The gear pump of a hydraulic hand is open at one end. Your part closes it, hangs it on the valve block and brings the pressure oil across.

Zero is the drive shaft's axis on the pump's open face; y points to the valve block, x to the tank's floor, which lies at x = 10.5 mm.
- Pump body: 21 mm across, three M2 bolts on a 15 mm circle at 90, 210 and 330 degrees. Gear pockets of 7 mm at (0, 0) and (0, -6).
- The idler's 3 mm pin stands 2 mm out at (0, -6).
- Suction room at (-3.2, -3), which needs a press-in strainer 3.4 × 1.5 mm. Pressure room at (3.2, -3).
- The valve block's face is flush with the pump's, from y = 10.7 to 22 mm. Inlet at (3.2, 15.6) with its own O-ring; M2 threads at (0, 12.5) and (6.4, 12.5).

The part lies in oil. The pump gives 6.5 bar over its surroundings. Tank wall 12 mm away. On the side away from the tank's floor the pump stands out through a guard, and the tank's rubber diaphragm, 0.8 mm thick, comes to lie on it when the hand closes. 20 a year.

Pump and valve block share one plane, so a single flat plate can seal both. I mill it from 7075, 4.5 mm thick. The oil lifts it with at most 0.65 N/mm² × 77 mm² = 50 N, which is little for three M2 bolts.

The plan is a 21 mm disc with an ear, 10.6 mm wide, that reaches y = 22.5 mm over the block. A flat at x = 10 mm keeps it 0.5 mm off the tank's floor, so the pump seats only on the block.

Pressure oil enters a blind hole over the pressure room and leaves by another over the block's inlet. A 2.5 mm bore, drilled down from the ear's end, joins them inside the plate with 1 mm of metal on each face. An M3 set screw closes its mouth. Between this bore and the screw holes 0.85 mm remains.

The suction hole goes straight through and is counterbored for the strainer. The idler's pin has a 3.05 mm hole, 2.2 mm deep.

The diaphragm rubs on the disc's outer rim at each grip. A sharp edge would cut it there, and a cut lets gas into the oil, so the outer face's rim has a smooth 0.5 mm rounding. It runs all round, so that it ends nowhere under the diaphragm. At the ear's sides the heads of the two M2 screws, 3.8 mm across, hang 0.3 mm over it; each loses 0.4 of its 7.5 mm² of seat, which does no harm.

The model, in FreeCAD:

```python
"""Pump cover. Closes the gears, hangs the pump on the manifold and leads the pressure up to it."""

import math
import FreeCAD as App
import Part
from FreeCAD import Vector

VALVE_Z = 70.4
GALLERY_Y = 5.7
GALLERY_Z = VALVE_Z - 1.8
GALLERY_D = 2.5
PUMP_D = 21
COVER_T = 4.5
RIM_R = 0.5  # the tank's diaphragm rubs on the outer face's rim, and a sharp edge would cut it
PUMP_FLAT = 10  # from the axis: body and cover hang 0.5 clear of the tank's floor, so that only the manifold seats there
IDLER_PIN = 3
IDLER_ROOM = IDLER_PIN + 0.05
PUMP_Y = 2.5
PUMP_Z = 53
MODULE = 0.5
TEETH = 12
GEAR_CENTRES = MODULE * TEETH
PUMP_PORT = (GALLERY_Y - PUMP_Y, -GEAR_CENTRES / 2)
BOLT_CIRCLE = 15
EAR_SCREWS = [(PUMP_PORT[0] + side * 3.2, 12.5) for side in (-1, 1)]
EAR_TOP, EAR_W, STRAINER_D, STRAINER_T = 22.5, 10.6, 3.4, 1.5
EAR_R, NECK_R = 2, 3.2


def polar(radius, angle):
    return radius * math.cos(math.radians(angle)), radius * math.sin(math.radians(angle))


def arc(start, end, centre, radius):
    """The shorter arc from start to end."""
    middle = centre + ((start - centre) + (end - centre)).normalize() * radius
    return Part.Arc(start, middle, end).toShape()


def bore(piece, start, way, d, deep, point=False):
    """Takes a hole out of the piece; with point, it ends in a drill's cone."""
    start, way = Vector(*start), Vector(*way)
    piece = piece.cut(Part.makeCylinder(d / 2, deep, start, way))
    if point:
        piece = piece.cut(Part.makeCone(d / 2, 0, 0.3 * d, start + way * deep, way))
    return piece


def tapped(piece, start, way, d, pitch, thread, deep):
    """A blind tapped hole: the thread at its major diameter, and the core hole beyond it."""
    piece = bore(piece, start, way, d, thread)
    return bore(piece, start, way, round(d - pitch, 2), deep, point=True)


BOLTS = [polar(BOLT_CIRCLE / 2, 90 + 120 * k) for k in range(3)]

px, py = PUMP_PORT
pump_r = PUMP_D / 2
left, right = px - EAR_W / 2, px + EAR_W / 2
axis = Vector(0, 0, 0)

# centres of the fillets between the round body and the ear
neck_left = Vector(left - NECK_R, math.sqrt((pump_r + NECK_R) ** 2 - (left - NECK_R) ** 2), 0)
neck_right = Vector(right + NECK_R, math.sqrt((pump_r + NECK_R) ** 2 - (right + NECK_R) ** 2), 0)
flat_y = math.sqrt(pump_r ** 2 - PUMP_FLAT ** 2)

p = [
    Vector(PUMP_FLAT, -flat_y, 0),
    Vector(PUMP_FLAT, flat_y, 0),
    neck_right * (pump_r / (pump_r + NECK_R)),
    Vector(right, neck_right.y, 0),
    Vector(right, EAR_TOP - EAR_R, 0),
    Vector(right - EAR_R, EAR_TOP, 0),
    Vector(left + EAR_R, EAR_TOP, 0),
    Vector(left, EAR_TOP - EAR_R, 0),
    Vector(left, neck_left.y, 0),
    neck_left * (pump_r / (pump_r + NECK_R)),
]
plan = Part.Wire([
    Part.makeLine(p[0], p[1]),
    arc(p[1], p[2], axis, pump_r),
    arc(p[2], p[3], neck_right, NECK_R),
    Part.makeLine(p[3], p[4]),
    arc(p[4], p[5], Vector(right - EAR_R, EAR_TOP - EAR_R, 0), EAR_R),
    Part.makeLine(p[5], p[6]),
    arc(p[6], p[7], Vector(left + EAR_R, EAR_TOP - EAR_R, 0), EAR_R),
    Part.makeLine(p[7], p[8]),
    arc(p[8], p[9], neck_left, NECK_R),
    Part.Arc(p[9], Vector(-pump_r, 0, 0), p[0]).toShape(),
])
cover = Part.Face(plan).extrude(Vector(0, 0, COVER_T))
cover = cover.makeFillet(RIM_R, [e for e in cover.Edges if e.CenterOfMass.z > COVER_T - 0.01])

for x, y in BOLTS + EAR_SCREWS:
    cover = bore(cover, (x, y, 0), (0, 0, 1), 2.2, COVER_T)
cover = bore(cover, (0, -GEAR_CENTRES, 0), (0, 0, 1), IDLER_ROOM, 2.2, point=True)
cover = bore(cover, (-px, py, 0), (0, 0, 1), GALLERY_D, COVER_T)
cover = bore(cover, (-px, py, COVER_T), (0, 0, -1), STRAINER_D, STRAINER_T)
for y in (py, GALLERY_Z - PUMP_Z):
    cover = bore(cover, (px, y, 0), (0, 0, 1), 2.4, COVER_T / 2, point=True)
cover = tapped(cover, (px, EAR_TOP, COVER_T / 2), (0, -1, 0), 3, 0.5, 3.8, EAR_TOP - py)

result = cover
Part.show(result)
```
